A stroke counter at the front of a breaker has to be worked by a lever deep inside. Design the link between them. Depths run from the truck's front face, heights from the ground.

The lever's end is round, 16 mm in radius and 22 mm wide. On closing, its rearmost edge swings from 283 to 339 mm deep, its centre about 210 mm high. The counter's pin, 5.5 mm across, must be drawn from 17.4 to 36.6 mm deep. It stands 146.9 mm high at both ends and dips by 1.9 mm between. The counter has its own light return spring.

Link, pin and lever share one upright plane. A fixed 5.5 mm shoulder screw at 205 mm deep, 146.4 mm high, can guide the link, and the front plate, 48 to 51 mm deep, can be slotted for it. A return spring pulls forward at 118 mm deep, 131 mm high.

The breaker opens violently; none of that may reach the counter. It must last 10,000 operations; 300 breakers are built a year.

The lever moves 56 mm and the counter wants 19, so the link should meet the lever only near the end of closing. I give it an open hook whose front face rests 320 mm deep. The lever reaches it for its last 19 mm and draws it along. On opening the lever simply leaves, and the spring brings the link home.

All contacts lie in one plane, so a flat laser-cut strip of 2.5 mm DC01 does it. It is 14 mm wide, 324 mm long and weighs about 0.1 kg, so little mass has to be jerked into motion. The hook rises to 218 mm, just above the centre of the lever's end.

A slot on the fixed screw allows 20.6 mm, 1.5 more than the stroke. At the front the counter's pin sits in a window 29.8 × 8.8 mm. Its height takes the pin's dip. Its length leaves the pin free when the link snaps forward, so the counter returns by its own spring. An ear below the strip has a 3 mm hole for the return spring.

CAD program (CadQuery, mm):

```python
"""Counter link. It slides through the front plate and on its post. The hook is open, so the opening blow never reaches the counter."""

from math import cos, radians, sin
import cadquery as cq


def polar(r, angle, centre=(0, 0)):
    return (centre[0] + r * cos(radians(angle)), centre[1] + r * sin(radians(angle)))


COUNTER_WINDOW = (-96, 170)
CHEEK_FRONT = 51
MAIN_AT = (295, 348)
FRONT_T = 3
SWING = 23.2
OPEN = -SWING / 2
LATCH_ARM = 140
LATCH_SPRING_L = 50
POST_EYE = 20
DRIVE_END_R = 16
COUNTER_AT = (27, COUNTER_WINDOW[1])
COUNTER_ARM = 25
COUNTER_TURN = 45
COUNTER_LINK_T = 2.5
COUNTER_LINK_W = 14
COUNTER_SHOULDER = 5.5
COUNTER_EYE = polar(COUNTER_ARM, -COUNTER_TURN / 2 - 90, COUNTER_AT)
COUNTER_STROKE = 2 * (COUNTER_AT[0] - COUNTER_EYE[0])
COUNTER_STOP, COUNTER_POST = COUNTER_STROKE + 1.5, (205, COUNTER_EYE[1] - 0.5)
COUNTER_HOOK = (CHEEK_FRONT - FRONT_T + POST_EYE + LATCH_SPRING_L - 0.2, COUNTER_POST[1] - 15)

(nose, _), (post, level), half = COUNTER_EYE, COUNTER_POST, COUNTER_LINK_W / 2
reach, top = polar(LATCH_ARM, OPEN - 90 + SWING, MAIN_AT)
hook = reach + DRIVE_END_R - COUNTER_STROKE

# Bar with its upright hook
link = (
    cq.Workplane("XY")
    .polyline([
        (nose - half, level - half),
        (hook + 2 * half, level - half),
        (hook + 2 * half, top + half),
        (hook, top + half),
        (hook, level + half),
        (nose - half, level + half),
    ])
    .close()
    .extrude(COUNTER_LINK_T)
)
link = link.edges(cq.selectors.NearestToPointSelector((hook, level + half, COUNTER_LINK_T / 2))).fillet(8)
link = link.edges("|Z and >X and <Y").fillet(8)
link = link.edges("|Z and >Y").fillet(3)
link = link.edges("|Z and <X").fillet(2)

# Spring lug and its hole
lug_l = level - COUNTER_HOOK[1]
lug = (
    cq.Workplane("XY")
    .moveTo(COUNTER_HOOK[0], level - lug_l / 2)
    .slot2D(lug_l + 9, 9, 90)
    .extrude(COUNTER_LINK_T)
)
link = link.union(lug)
link = link.moveTo(*polar(0.8, 0, COUNTER_HOOK)).circle(3 / 2).cutThruAll()

# Window for the counter's shoulder
window_l = 27 + COUNTER_SHOULDER / 2
window = (
    cq.Workplane("XY")
    .box(window_l, 2 * 4.4, COUNTER_LINK_T, centered=(False, True, False))
    .edges("|Z")
    .fillet(1)
    .translate((nose - COUNTER_SHOULDER / 2, level, 0))
)
link = link.cut(window)

# Slot for the post
slot_w = COUNTER_SHOULDER + 0.3
result = link.moveTo(post - COUNTER_STOP / 2, level).slot2D(COUNTER_STOP + slot_w, slot_w).cutThruAll()
```
